Drivers hold an outdoor charging connector by this part, which joins its front to the cable against a 200 N tug, survives falls and has a rubber bumper over its head; we need 4,000 a year. From the centre of the connector's face, its head starts 42.5 mm back on a polycarbonate plate with a spigot 55.4 wide, 21.7 up and 28.2 down, and the grip's axis branches off 110 back, 45 degrees downward. Along it from there, a cover closes the underside, its rim level with the axis from 27 on and carrying a seal 4.9 high that is pressed to 4; at 25.5 the cover has a 6.1 cup with a 5.5 x 1.5 O-ring and a 2.9 screw reaching 9 above the axis, at 70 it holds a clamp 30 wide on the cable, and from 92 to 111 a snap collar of 37.9 bore, its catches 7 inside, surrounds both.

Polycarbonate takes a fall well and welds to the plate in front, which is of the same plastic. The shell is injection moulded with a 2.5 wall, which thickens to 4.6 at the shoulder ahead of the tail; a slight sink there costs only looks. It is open at the head and underneath, so one core can draw out each way, and the clamped cable can be laid in from below.

The head is 61 wide to meet the plate. With the cover on, the grip narrows to 38 for the hand and swells to 42 at its end, which keeps the hand from sliding off. The lower edge stays 4 clear of the cover's rim, to leave room for the seal.

A boss reaches down into the cover's cup. Its tip narrows by 18 degrees a side over 1.2, from 5.8 to 5.0, so it enters the 5.5 O-ring without cutting it. The 2.3 pilot is 11 deep for 9 of screw. Above it the boss is solid for another 7, and its root, 6 thick on a 2.5 wall, will leave a sink mark on top of the grip. Before the mould is made, the pilot must go 18 deep, which leaves 2.9 of plastic over it.

The tail is 37.6 across and carries a barb 12 wide and 0.8 high for the collar. The shoulder ahead stands back by 0.2 to 0.3, so the collar can travel past its catching point and drop in.

The model, in CadQuery:

```python
"""Handle."""

from math import copysign, cos, radians, sin, tan
import cadquery as cq

PIN_DRAFT = 0.6
BOSS_D = 6.6
PILOT = 2.3
PILOT_DEPTH = 11
CARRIER_L = 40
RETAINER_T = 2.5
HANDLE_X = CARRIER_L + RETAINER_T
KNEE_X = 110
GRIP_ANGLE = 45
SHELL = 2.5
SEAL_H = 4
GRIP_L = 92
GRIP_R = 21
COLLAR_R = 22
TAIL_L = 19
TAIL_R = 18.8
BARB_X = 7
BARB_L = 5
BARB_W = 12
BARB_H = 0.8
COVER_SCREW = (25.5, 0)
LEAD_IN, LEAD_ANGLE = 1.2, 18  # for the boss's O-ring, to ISO 3601-2
GRIP = cq.Location((KNEE_X, 0, 0), (0, 1, 0), GRIP_ANGLE)  # x runs down the grip
HEAD = GRIP.inverse
SECTIONS = [(HANDLE_X, 0, 0, 30.5, 24.5, 31, 2.6, 2), (59, -0.5, 0, 28.5, 24, 29.5, 2.5, 2), (78, -2, 0, 25.5, 23.5, 27, 2.4, 2.2),
            (97, -4, 4, 23, 23, 23.5, 2.3, 2.5), (117, -8, 22, 21, 20.5, 20.5, 2.2, 2.8), (134, -21, 40, 19, 19, 18, 2.2, 2.3),
            (148, -35, GRIP_ANGLE, 19, 20, 19, 2.2, 2.2), (161, -49.5, GRIP_ANGLE, 20, 21, 22, 2.1, 2.1),
            (KNEE_X + GRIP_L * cos(radians(GRIP_ANGLE)), -GRIP_L * sin(radians(GRIP_ANGLE)), GRIP_ANGLE, GRIP_R, GRIP_R, GRIP_R, 2, 2)]
SEAM = [(7, -40), (8.5, -23), (27, 0), (180, 0)]  # the cover's rim, in the grip's x and z


def section(row, grow):
    x, z, angle, half, above, below, full_above, full_below = row
    points = []
    for turn in range(0, 360, 15):
        c, s = round(cos(radians(turn)), 9), round(sin(radians(turn)), 9)
        high, power = (above, 2 / full_above) if s > 0 else (below, 2 / full_below)
        points.append(cq.Vector(0, copysign(abs(c) ** power, c) * (half + grow), copysign(abs(s) ** power, s) * (high + grow)))
    edge = cq.Edge.makeSpline(points[16:] + points[:16], periodic=True, parameters=list(range(25)))
    return cq.Wire.assembleEdges([edge]).moved(cq.Location((x, 0, z), (0, 1, 0), angle))


def lofted(rows, grow):
    """A smooth body through the sections, with one more faired in between each two."""
    ends = [[2 * a - b for a, b in zip(rows[0], rows[1])], *rows, [2 * a - b for a, b in zip(rows[-1], rows[-2])]]
    fine = rows[:1]
    for k, row in enumerate(rows[1:]):
        fine += [[(9 * (b + c) - a - d) / 16 for a, b, c, d in zip(*ends[k:k + 4])], row]
    return cq.Solid.makeLoft([section(row, grow) for row in fine])


def handle_form(grow):
    return cq.Workplane(obj=lofted(SECTIONS, grow).moved(HEAD))


def turned(points):
    """A ring about the grip's axis, from its profile in x and radius."""
    return cq.Workplane("XY").polyline(points).close().revolve(360, (0, 0, 0), (1, 0, 0))


def under_seam(lift, half=40):
    """All that lies on the cover's side of its rim, and so much beyond."""
    return (
        cq.Workplane("XZ")
        .polyline([(SEAM[0][0], -150), (SEAM[-1][0], -150), *reversed(SEAM)])
        .close()
        .offset2D(lift)
        .extrude(half, both=True)
    )


def grip_shell():
    end, bore, catch = GRIP_L + TAIL_L, TAIL_R - SHELL, GRIP_L + BARB_X
    # one on each half
    barbs = turned(
        [(catch, TAIL_R - 0.2), (catch + BARB_L, TAIL_R - 0.2), (catch + 1, TAIL_R + BARB_H), (catch, TAIL_R + BARB_H)]
    ).intersect(cq.Workplane("XY").box(2 * end, BARB_W, 2 * COLLAR_R))
    tail = turned([(GRIP_L - 18, TAIL_R + 1), (GRIP_L, bore), (end, bore), (end - 0.1, TAIL_R), (GRIP_L, TAIL_R)])
    # the shoulder stands back, so that the collar can pass its catch
    shoulder = turned([(GRIP_L + 0.5, TAIL_R), (GRIP_L + 0.5, GRIP_R + 2), (GRIP_L - 0.4, GRIP_R + 2), (GRIP_L - 0.2, TAIL_R)])
    return handle_form(0).cut(handle_form(-SHELL)).union(tail).cut(shoulder).union(barbs)


def cover_boss():
    """The drafted boss for the cover's screw, which ends in the middle of the handle's wall."""
    root = (BOSS_D - 0.3) / 2
    neck = root - (24 - LEAD_IN) * tan(radians(PIN_DRAFT))
    tip = neck - LEAD_IN * tan(radians(LEAD_ANGLE))
    return (
        cq.Workplane("XZ", origin=(*COVER_SCREW, 0))
        .polyline([(0, 0), (tip, 0), (neck, LEAD_IN), (root, 24), (0, 24)])
        .close()
        .revolve(360, (0, 0, 0), (0, 1, 0))
        .edges("%CIRCLE and (not >Z)")
        .fillet(0.2)
        .intersect(handle_form(-SHELL / 2))
    )


pilot = cq.Workplane("XY", origin=(*COVER_SCREW, 0)).circle(PILOT / 2).extrude(PILOT_DEPTH)
handle = grip_shell().cut(under_seam(SEAL_H)).union(cover_boss()).cut(pilot)

result = cq.Workplane(obj=handle.val().moved(GRIP))
```
